A dry ball bearing catches the shaft of a levitated pump when power fails, and this piece keeps it in its seat in any mounting position. The bearing is 72 mm outside, its outer ring is 65.6 mm inside, and its face is flush with a round boss 94 mm across that has six M3 threads on an 83 mm circle. Only the outer ring may be touched. A shaft flange 56 mm across spins 5 mm above that face, and the rotor's ceiling is 13 mm above it. The rotor's axial landing load is taken elsewhere, so the piece holds back little more than the 125 g bearing. Dry nitrogen flows past; 1,500 a year.

The load is small and everything lies in one plane, so a flat ring is enough. It is laser cut from 3.04 mm stainless sheet, which needs no plating in nitrogen or vacuum.

The bore is 67 mm. That covers 2.5 mm of the outer ring all round, stays 0.7 mm outside the ring's inner edge, so it cannot touch the balls or the inner ring, and clears the 56 mm shaft flange by 5.5 mm. The outside is 94 mm, level with the boss.

Six 3.4 mm holes on the 83 mm circle leave 3.8 mm of metal to the outer edge. Low button heads rise about 4.7 mm above the bearing face, well under the rotor's ceiling and outside the spinning flange.

CAD program (OpenSCAD, mm):

```openscad
// Upper retainer.

$fn = 192;

TOP_BEARING = [25, 36, 12];
RETAINER_T = 3.04;
TOP_RETAINER = [6, 41.5];
bearing = TOP_BEARING;
screws = TOP_RETAINER;
eps = 0.01;

module circle_of(n, r, start = 0) {
    for (k = [0 : n - 1])
        rotate([0, 0, start + 360 * k / n])
            translate([r, 0, 0])
                children();
}

module hole(r) {
    translate([0, 0, -eps])
        cylinder(r = r, h = RETAINER_T + 2 * eps);
}

difference() {
    cylinder(r = screws[1] + 5.5, h = RETAINER_T);
    hole(bearing[1] - 2.5);
    circle_of(screws[0], screws[1], 30)
        hole(1.7);
}
```
